Some customers fit light body covers to our small flying robot. Design the support they snap onto; each robot has it at two heights, so 400 a year.

The covers have sockets for 3.4 mm balls at x = ±22, y = ±17, all in one plane. The only structure to hold on to is the spine, a 3 mm square carbon tube at x = 0, y = 8, with y pointing back. Other mounts stack on the same tube, and this one takes 4 mm of its length.

Circuit boards with their plugs stand in front of the spine. Keep the space from y = 5 forward to y = −12 free over x = ±18. Pulling a cover off loads a ball with about 3 N outwards. Every gram counts, as the support flies even without covers.

Four balls must be held round a space that stays open, so the support goes round the boards. Two slim bows, one at each side, bulge to x = 24 on their middle line, 25.3 outside, and carry a ball stud at each end. A single bar behind the boards, at y = 8, joins them to the spine.

The bows are 2.6 mm wide and 3 mm high. Pulling a front ball with 3 N bends its bow over the 25 mm back to the bar: 75 N·mm, or 22 MPa, which PA12 stands. The ball gives about 7 mm outwards, 2 mm from the bow and 5 mm from the bending of the bar. The stud stems are 2 mm thick. The bows' ends stand in at x = 17, so that each stem is free. With ends at x = 19.5, each ball's centre is only 0.9 mm off the side of its bow, so the ball sinks 0.8 mm into it, and a socket pushed on from the side strikes the bow before it can snap. Ends at x = 17 put 0.8 mm between ball and bow: a socket with 1 mm walls can reach 1 mm behind the ball's middle, and the bows still clear the boards' space by 1 mm. Ends at x = 16.5 give the sockets a little more room, but bring the lower support within 0.1 mm of a battery lead that runs down behind its bar. Ends at x = 17 leave that lead only about 0.3 mm, so it may still touch the bow as the robot shakes.

Sintering in PA12 makes balls, bows and sleeve in one piece, without tooling or finishing.

The sleeve is 5.4 mm square and 4 mm high. Its square bore, 3.2 mm with lead-ins at both ends, keeps the support from turning on the spine. A small port at the back lets glue in after the mounts have been stacked.

The part in build123d (millimetres):

```python
"""Shell carrier. Two bows with ball studs for the body covers, which some customers fit."""

import math
from build123d import *

SPINE_Y = 8
SLEEVE, SLEEVE_BORE = 5.4, 3.2  # every mount has this square sleeve, and stands on the mount below it
GLUE_PORT = 1.2
LEAD_IN = 0.3
CARRIER_H = 4
CARRIER_BULGE = 24
CARRIER_END = (17, 17)  # far enough in for a cover's socket to pass over the ball
CARRIER_BAR, CARRIER_T, STUD_D, STUD_STEM, STUD_X = 2.6, 3, 3.4, 2, (17, 22)
ON_FLOOR = (Align.CENTER, Align.CENTER, Align.MIN)
CUT = Mode.SUBTRACT


def heading(a, b):
    return math.degrees(math.atan2(b[1] - a[1], b[0] - a[0]))


def sleeve(z0, z1, y=0):
    with BuildSketch(Plane.XY.offset(z0)) as outline:
        with Locations((0, y)):
            RectangleRounded(SLEEVE, SLEEVE, 1)
    extrude(outline.sketch, z1 - z0)


def spine_hole(z0, z1, y=0, mode=CUT):
    """The square bore that clocks a mount on the spine, with a lead-in at both mouths."""
    mouth = SLEEVE_BORE + 2 * LEAD_IN
    steps = [(z0, mouth), (z0 + LEAD_IN, SLEEVE_BORE), (z1 - LEAD_IN, SLEEVE_BORE), (z1, mouth)]
    return loft([Face.make_rect(side, side, Plane((0, y, z))) for z, side in steps], ruled=True, mode=mode)


def glue_port(z, y=0):
    """Lets the glue into a sleeve from behind, once all mounts stand dry on the spine."""
    with Locations(Pos(0, y, z) * Rot(-90, 0, 0)):
        Cylinder(GLUE_PORT / 2, SLEEVE, align=ON_FLOOR, mode=CUT)


def bar(a, b, width, z0, z1):
    """An upright rib with round ends from a to b."""
    with BuildSketch(Plane.XY.offset(z0)) as outline:
        with Locations(((a[0] + b[0]) / 2, (a[1] + b[1]) / 2)):
            SlotCenterToCenter(math.dist(a, b), width, rotation=heading(a, b))
    extrude(outline.sketch, z1 - z0)


with BuildPart() as carrier:
    with BuildSketch():
        with BuildLine(mode=Mode.PRIVATE):
            bow = ThreePointArc((CARRIER_END[0], -CARRIER_END[1]), (CARRIER_BULGE, 0), CARRIER_END)
        SlotArc(bow, CARRIER_BAR)
    extrude(amount=CARRIER_T)
    bar((0, SPINE_Y), (bow.arc_center.X + math.sqrt(bow.radius**2 - SPINE_Y**2) - 0.5, SPINE_Y), CARRIER_BAR, 0, CARRIER_T)
    for y in (-CARRIER_END[1], CARRIER_END[1]):
        bar((STUD_X[0], y), (STUD_X[1], y), STUD_STEM, (CARRIER_T - STUD_STEM) / 2, (CARRIER_T + STUD_STEM) / 2)
        with Locations((STUD_X[1], y, CARRIER_T / 2)):
            Sphere(STUD_D / 2)
    mirror(about=Plane.YZ)
    sleeve(0, CARRIER_H, SPINE_Y)
    spine_hole(0, CARRIER_H, SPINE_Y)
    glue_port(CARRIER_H / 2, SPINE_Y)

result = carrier.part
```
